Each end of our drone's sausage costume hangs on one upright plate. The plate joins the two costume halves to the bracket under the hull. Four plates a year.

Use the centre line at hull seam height as datum, x sideways and z up, in the plate's plane.

The bracket's flat face lies against the plate, with M3 bolts at x = ±24, z = −78 and −88. They are driven from the bracket's side, and the plate's far side can't be reached once the costume is on. The costume has bosses for 2.9 mm screws at (±14, 18) and (±60, −52), on the face away from the bracket. At the tail, the tighter end, its inner wall is an oval about 152 mm wide and 139 mm high, centred at z = −36.

The hull's arms cross the plane from |x| = 42 outward, down to z = −25. A hard landing puts 35 N downward on the plate; the bun props the costume against tipping. Keep it light.

All the interfaces lie in one plane, so a flat plate does the job. Laser-cut aluminium needs no tool and takes pressed-in nuts. Those answer the blind far side: four 4.2 mm holes hold M3 clinch nuts, and the bolts come from the bracket's side.

The outline follows the screws. It is 134 mm wide low down, where the outer costume screws sit, and narrows to 60 mm at z = −20, so that it passes between the hull's arms. Above that a neck carries the two upper screws.

The 35 N acts in the plate's own plane, where 1.9 mm of sheet is far more than strong enough; the thickness is there to keep the plate stiff sideways. Two windows, 34 × 36 and 30 × 36 mm, take out metal along the middle. Corners are rounded to 4 mm.

CAD program (CadQuery, mm):

```python
"""Former, drawn lying flat: the brief's z runs along y here, and the thickness along z, away from the bracket."""

import cadquery as cq

TAPPING_CLEAR = 3.2
CLINCH_HOLE = 4.2
FORMER_T = 1.9
FORMER_WINDOWS = [(0, -58, 34, 36), (0, -12, 30, 36)]
CORNER_R = 4
FORMER_BOLTS = [(x, z) for x in (-24, 24) for z in (-88, -78)]
FORMER_SCREWS = [(14, 18), (60, -52)]
FORMER_OUTLINE = [(32, -94), (67, -60), (67, -44), (30, -20), (20, 24)]

former = (
    cq.Workplane("XY")
    .polyline(FORMER_OUTLINE + [(-x, y) for x, y in FORMER_OUTLINE[::-1]])
    .close()
    .extrude(FORMER_T)
    .edges("|Z")
    .fillet(CORNER_R)
)

for x, y, w, h in FORMER_WINDOWS:
    window = (
        cq.Workplane("XY")
        .center(x, y)
        .rect(w, h)
        .extrude(FORMER_T)
        .edges("|Z")
        .fillet(CORNER_R)
    )
    former = former.cut(window)

former = (
    former.faces(">Z")
    .workplane(origin=(0, 0, 0))
    .pushPoints(FORMER_BOLTS)
    .hole(CLINCH_HOLE)
    .faces(">Z")
    .workplane(origin=(0, 0, 0))
    .pushPoints([(s * x, y) for x, y in FORMER_SCREWS for s in (-1, 1)])
    .hole(TAPPING_CLEAR)
)

result = former
```
